- Joins a levelling caster to a front corner of a vacuum coater's cabinet frame. 60 a year: one left and one right on each machine.
- Datum: the frame's outer corner, seen from above. A 40 mm square post stands in that corner, and 40 mm wide rails run from it along both edges, their undersides level with the post's foot.
- The caster has an M12 stem, threaded for 14 mm, on top of a flat race of 64 mm diameter. Its body sweeps a 57 mm radius about the stem, and its wheel touches the floor 31 mm off the stem's axis.
- The caster must swivel without passing the frame's outer faces. A side skin runs down past the pad, flush with the post's outer side.
- Load: 390 kg rocking on two diagonal casters, 390 × 9.81 / 2 = 1.9 kN each.
- Indoor floor, rolled over door sills.

A flat plate is enough here, because the caster brings its own race and stem. The pad is laser-cut from 12 mm S235, tapped M12, welded under the post and powder coated with the thread masked.

- **Hole 60 mm from both outer edges:** the caster sweeps 57 mm, so it stays 3 mm inside the frame.
- **100 mm square:** the 64 mm race reaches 92 mm from the outer edges and so bears fully on the plate.
- **12 mm thick:** this gives the M12 stem one diameter of thread without a nut. With the wheel turned inward, the load acts 20 + 31 = 51 mm from the rail's edge: 1,913 × 51 / (100 × 12² / 6) = 41 N/mm², well below the steel's 235.
- **Hole on the diagonal:** turned by 90 degrees, the same piece fits the other corner.

The corners have a 4 mm radius.

The part in OpenSCAD (millimetres):

```openscad
// Caster pad.

$fn = 96;

TUBE_R = 4;
PAD = 100;
PAD_T = 12;
PAD_HOLE = 60;
CASTER_STEM = 12;
eps = 0.01;

module rounded(w, h, r) {
    translate([r, r])
        offset(r)
            square([w - 2 * r, h - 2 * r]);
}

difference() {
    linear_extrude(PAD_T)
        rounded(PAD, PAD, TUBE_R);
    translate([PAD_HOLE, PAD_HOLE, -eps])
        cylinder(d = CASTER_STEM, h = PAD_T + 2 * eps);
}
```
